- Carries two computers and two circuit boards above the power electronics of an indoor robot.
- Datum: midway between the front pillars, at the height of the pillar tops; y runs rearward.
- Four pillars with M4 threads: x ±128, at y 0 and y 95.
- Computers, 650 and 520 g, 108 x 106: centres at x ±62, y -42. Each has four M4 threads in its underside, 75 x 75.
- Boards, 110 x 80: centres at x ±60, y 62, with M3 holes 100 x 70. They need 8 mm of air below them.
- A fan ends at y -106 and leads rise at y 113. Nothing may hang more than 14 below the pillar tops.
- The unit is wired on the bench and goes in as one.
- 200 a year; floor vibration, warm air.

Everything here is light, so the task is one flat deck with accurate holes. I use 2 mm 5052-H32, laser-cut and bent, 296 wide and 203 long. Aluminium keeps it light and spreads the computers' heat.

The computers hang 42 mm ahead of the front pillars: 11.5 N x 42 mm is 0.48 Nm, which pulls the rear pillars' screws with about 5 N in all. To keep that overhang from nodding, both side edges are bent down to flanges. They are 12 deep overall and reach 10 below the pillar tops, inside the limit. Front and rear edges stay flat, so leads pass over them.

The computers are screwed from below through 4.5 holes, which is easy on the bench. The boards get eight 4.2 holes for clinched M3 standoffs, 10 long from the underside, which gives the 8 mm of air.

CAD program (build123d, mm):

```python
"""Rack. The brief's datum lies at (0, -150, 194) here; the axes point the same way."""

import math
from build123d import *

SIDES = (1, -1)
UP = (0, 0, 1)
DOWN = (0, 0, -1)
BELOW = (Align.CENTER, Align.CENTER, Align.MAX)
CLEAR = {3: 3.4, 4: 4.5, 5: 5.5, 6: 6.6, 8: 9}  # clearance holes
CLINCH_HOLE = {3: 4.2, 4: 5.4, 8: 10.5}
CHASSIS_Z = 104
PILLAR_H, RACK_T, RACK_HALF, RACK_FROM, RACK_TO = 90, 2, 148, -247, -44
RACK_Z = CHASSIS_Z + PILLAR_H + RACK_T
BOARD, BOARD_HOLES, BOARD_X, BOARD_Y, BOARD_LIFT = (110, 80, 1.6), (100, 70), 60, -88, 8
COMPUTER_X = 62
COMPUTER_Y = -192
COMPUTER_HOLES = 75


def at(x, y, z, way=UP, across=None):
    """A place whose own z points along way."""
    return Location(Plane((x, y, z), x_dir=across, z_dir=way))


def pair(x, y, z, way=UP):
    """A place on the right and its mirror on the left."""
    return [at(s * x, y, z, (s * way[0], way[1], way[2])) for s in SIDES]


def behind(places, depth):
    """The far side of the work, looking out from it."""
    return [place * Location((0, 0, -depth), (180, 0, 0)) for place in places]


def grid(dx, dy):
    return [(i * dx / 2, j * dy / 2) for i in SIDES for j in SIDES]


def facing(y):
    """Sketches in x and z; extrudes toward the front."""
    return Plane.XZ.offset(-y)


def symmetric(points):
    """The right half of an outline, completed by its mirror."""
    return [*points, *((-p[0], *p[1:]) for p in reversed(points))]


def outline(points):
    """A face through (x, y) or (x, y, radius) corners."""
    corners, ends = [Vector(*p[:2]) for p in points], []
    for k, (corner, point) in enumerate(zip(corners, points)):
        radius = point[2] if len(point) > 2 else 0
        back, on = (corners[k - 1] - corner).normalized(), (corners[(k + 1) % len(corners)] - corner).normalized()
        half = math.radians(back.get_angle(on)) / 2
        reach = radius / math.tan(half)
        ends.append((corner + back * reach, corner + (back + on).normalized() * (radius / math.sin(half) - radius) if radius else None, corner + on * reach))
    edges = []
    for (start, middle, end), (following, _, _) in zip(ends, ends[1:] + ends[:1]):
        edges += [Edge.make_three_point_arc(start, middle, end)] if middle is not None else []
        edges += [Edge.make_line(end, following)] if (following - end).length > 1e-6 else []
    return Face(Wire(edges))


def inset(points, t):
    """The same path, t further to its left."""
    corners = [Vector(*p[:2]) for p in points]
    lefts = [Vector(0, 0, 1).cross(b - a).normalized() for a, b in zip(corners, corners[1:])]
    return [tuple(c + (a + b) * (t / (1 + a.dot(b))))[:2] for c, a, b in zip(corners, lefts[:1] + lefts, lefts + lefts[-1:])]


def folded(points, t):
    """The section of a sheet that lies to the left of the path. A corner's third number is its inside radius, else t."""
    near, far = [p[:2] for p in points], inset(points, t)
    for k in range(1, len(points) - 1):
        a, b, c = (Vector(*p[:2]) for p in points[k - 1:k + 2])
        radius, turns_left = points[k][2] if len(points[k]) > 2 else t, (b - a).cross(c - b).Z > 0
        near[k], far[k] = (*near[k], radius + t * turns_left), (*far[k], radius + t * (not turns_left))
    return outline(near + far[::-1])


def holes(places, d, depth=12):
    """Holes into the piece being built, along the shanks of the screws at these places."""
    with Locations(*places):
        Cylinder(d / 2, depth, align=BELOW, mode=Mode.SUBTRACT)


PILLARS = [*pair(128, -150, CHASSIS_Z), *pair(128, -55, CHASSIS_Z)]
BOARDS = [Pos(s * BOARD_X, BOARD_Y, RACK_Z + BOARD_LIFT) for s in SIDES]
COMPUTERS = [Pos(s * COMPUTER_X, COMPUTER_Y, RACK_Z) for s in SIDES]
RACK_SCREWS = [pillar * Pos(0, 0, PILLAR_H + RACK_T) for pillar in PILLARS]
BOARD_SCREWS = [board * at(x, y, BOARD[2]) for board in BOARDS for x, y in grid(*BOARD_HOLES)]
BOARD_STANDOFFS = [screw * Pos(0, 0, -BOARD[2] - BOARD_LIFT - RACK_T) for screw in BOARD_SCREWS]
COMPUTER_SCREWS = [computer * at(x, y, -RACK_T, DOWN) for computer in COMPUTERS for x, y in grid(COMPUTER_HOLES, COMPUTER_HOLES)]  # VESA 75

with BuildPart() as rack:
    with BuildSketch(facing(RACK_TO)):
        add(folded(symmetric([(RACK_HALF, RACK_Z - 12), (RACK_HALF, RACK_Z)]), RACK_T))
    extrude(amount=RACK_TO - RACK_FROM)
    holes(RACK_SCREWS, CLEAR[4])
    holes(COMPUTER_SCREWS, CLEAR[4])
    holes(behind(BOARD_STANDOFFS, 0), CLINCH_HOLE[3])

result = rack.part
```
